The top of a blower housing closes a rolled side band and carries the motor unit, 84 kg with its 356 mm wheel, which is lowered in from above. The lower edge of the wheel's shroud stands out to 359.4 mm across. Datum is the wheel's axis. The band's outer face lies at y -440, x 375, y 310 and x -245, with corner radii of 405, 340 and 275 mm in that order. The outlet is at x -300, from y -440 to -84. The motor's base plate is 480 mm across, with eight M10 bolts on a 440 mm circle, the first on the x axis. They go into weld nuts with 12.5 mm spigots. A separate rib stiffens the plate against rocking. Oily air. 120 a year.

This is a flat plate with one large hole, so it is laser cut from S235 and needs no bend. At 3 mm it welds to the band without burning through, and the base plate and rib share the motor's weight.

The outline follows the band 2 mm outside it, with its corner radii larger by the same 2 mm. That narrow rim gives the weld a ledge along the band and locates the band by eye.

The centre hole is 370 mm: the wheel passes with 5.3 mm all round at its shroud's edge, and the base plate still covers the edge by 55 mm. Eight 12.6 mm holes on the 440 mm circle take the nuts' spigots, so the laser sets the bolt pattern. Between these holes and the opening there are nearly 29 mm of plate.

CAD program (OpenSCAD, mm):

```openscad
// Scroll plate.

$fn = 360;

SCROLL_T = 3;
SCROLL_RIM = 2;
// a three-arc spiral that loses one step each quarter turn
SCROLL_FRONT = 440;
SCROLL_STEP = 65;
SCROLL_R = 402;
SCROLL_RIGHT = SCROLL_FRONT - SCROLL_STEP;
SCROLL_BACK = SCROLL_FRONT - 2 * SCROLL_STEP;
SCROLL_LEFT = SCROLL_FRONT - 3 * SCROLL_STEP;
OUTLET_X = -300;
OUTLET_W = 350;
OUTLET_Y = -SCROLL_FRONT + SCROLL_T + OUTLET_W / 2;
RING_CIRCLE = 440;
RING_BOLTS = 8;
WHEEL_HOLE = 370;
WELD_NUT_HOLE = 12.6;
eps = 0.1;

function polar(radius, angle) = [radius * cos(angle), radius * sin(angle)];

// Points of a quarter turn, counterclockwise from the start angle.
function quarter(centre, radius, start) =
    let (steps = $fn / 4)
    [for (k = [0:steps]) centre + polar(radius, start + 90 * k / steps)];

// Outline of the scroll, from the outlet round to the cutoff.
module spiral(grow, radius) {
    front = SCROLL_FRONT + grow;
    right = SCROLL_RIGHT + grow;
    back = SCROLL_BACK + grow;
    left = SCROLL_LEFT + grow;
    r2 = radius - SCROLL_STEP;
    r3 = radius - 2 * SCROLL_STEP;
    cutoff = OUTLET_Y + OUTLET_W / 2 + SCROLL_T + grow;

    polygon(concat(
        [[OUTLET_X, -front]],
        quarter([right - radius, -front + radius], radius, -90),
        quarter([right - r2, back - r2], r2, 0),
        quarter([-left + r3, back - r3], r3, 90),
        [[-left, cutoff], [OUTLET_X, cutoff]]
    ));
}

// Round hole through the plate.
module drill(d) {
    translate([0, 0, -eps])
        cylinder(d = d, h = SCROLL_T + 2 * eps);
}

module scroll_side(opening) {
    difference() {
        linear_extrude(SCROLL_T)
            spiral(SCROLL_RIM, SCROLL_R + SCROLL_T + SCROLL_RIM);
        drill(opening);
        for (k = [0:RING_BOLTS - 1])
            translate(polar(RING_CIRCLE / 2, k * 360 / RING_BOLTS))
                drill(WELD_NUT_HOLE);
    }
}

scroll_side(WHEEL_HOLE);
```
